- Joins two thumb joints of a robot hand whose axes stand square to each other.
- Datum: centre of the lower face, z = 0.
- Below: a drive's end, 16.4 in x by 19.6 in y. It has a rib 8.8 (x) by 15.2 (y), 0.5 high, and M1.6 threads at x, y = ±6.4.
- Above: a fork's back, 19.6 in x by 16.4 in y, with a groove 0.6 deep that takes a rib 8.8 (y) by 15.2 (x).
- M1.6 x 8 screws come down through 1.4 mm of fork and need 2.5 mm of thread in the drive.
- A four-wire lead, 1.7 mm thick, rises from the drive's socket at y -5.5 and must leave upward on the +x side.
- Load: up to 1.2 N m of bending for seconds.
- 100 a year; dry rooms.

The two neighbours have the same screw square but are turned by 90 degrees, so a plain plate can join them. It is milled from 7075 and anodised.

The screws settle the thickness. At 4 mm, an 8 mm screw keeps 8 - 1.4 - 4 = 2.6 mm in the drive's thread. The plate needs only 1.8 mm clearance holes, and one set of screws clamps the whole stack. At 1.2 N m, a pair of screws 12.8 mm from the other takes about 94 N.

A groove below and a rib above, square to each other, set both neighbours, so the screws need not locate anything.

The outline is 19.6 mm square. Bevels of 1.2 mm narrow each face to 17.2 mm where its neighbour is only 16.4 wide. An L-shaped window, 6 mm wide, leads the wires round the corner from the -y to the +x side.

CAD program (CadQuery, mm):

```python
"""Thumb adapter."""

import cadquery as cq

WIDTH = 19.6
SIDE = WIDTH / 2
CORNER_R = 1.6
WALL = 0.8
SCREW_SQUARE = 12.8
KEY, KEY_H, KEY_PLAY = (8.8, 15.2), 0.5, (0.03, 0.2, 0.1)  # at each face one rib between the four screws sets the neighbour
M16_CLEAR = 1.8
PLATE_WINDOW = 6
THUMB_ADAPTER_T = 4
PLATE_BEVEL = 1.2
KEY_DEPTH = KEY_H + KEY_PLAY[2]


def key(z):
    """The rib on a mating face."""
    return cq.Workplane("XY", origin=(0, 0, z)).rect(KEY[1], KEY[0]).extrude(KEY_H).edges("|Z").fillet(CORNER_R)


def keyway(play=KEY_PLAY, radius=CORNER_R):
    return (
        cq.Workplane("XY")
        .rect(KEY[0] + play[0], KEY[1] + play[1])
        .extrude(KEY_DEPTH)
        .edges("|Z")
        .fillet(radius)
    )


thickness = THUMB_ADAPTER_T
bevel = PLATE_BEVEL
hole_d = M16_CLEAR

edge, half = SIDE - WALL - bevel / 2, PLATE_WINDOW / 2
window = (
    cq.Workplane("XY", origin=(0, 0, -KEY_H))
    .polyline([(-half, -edge), (-half, half), (edge, half), (edge, -half), (half, -half), (half, -edge)])
    .close()
    .extrude(thickness + 2 * KEY_H)
    .edges("|Z")
    .edges("<Y or >X")
    .fillet(CORNER_R)
    .edges(cq.selectors.NearestToPointSelector((-half, half, thickness / 2)))
    .fillet(half)
    .edges(cq.selectors.NearestToPointSelector((half, -half, thickness / 2)))
    .fillet(2)
)

corners = cq.Workplane("XY").rect(WIDTH, WIDTH).extrude(thickness).edges("|Z").chamfer(2 * bevel + 0.2)
screws = cq.Workplane("XY").rarray(SCREW_SQUARE, SCREW_SQUARE, 2, 2).circle(hole_d / 2).extrude(thickness)

plate = (
    cq.Workplane("XY")
    .rect(WIDTH, WIDTH)
    .extrude(thickness)
    .edges("|Y and <Z")
    .chamfer(bevel)
    .edges("|X and >Z")
    .chamfer(bevel)
    .intersect(corners)
    .union(key(thickness))
    .cut(keyway())
    .cut(window)
    .cut(screws)
)

result = plate
```
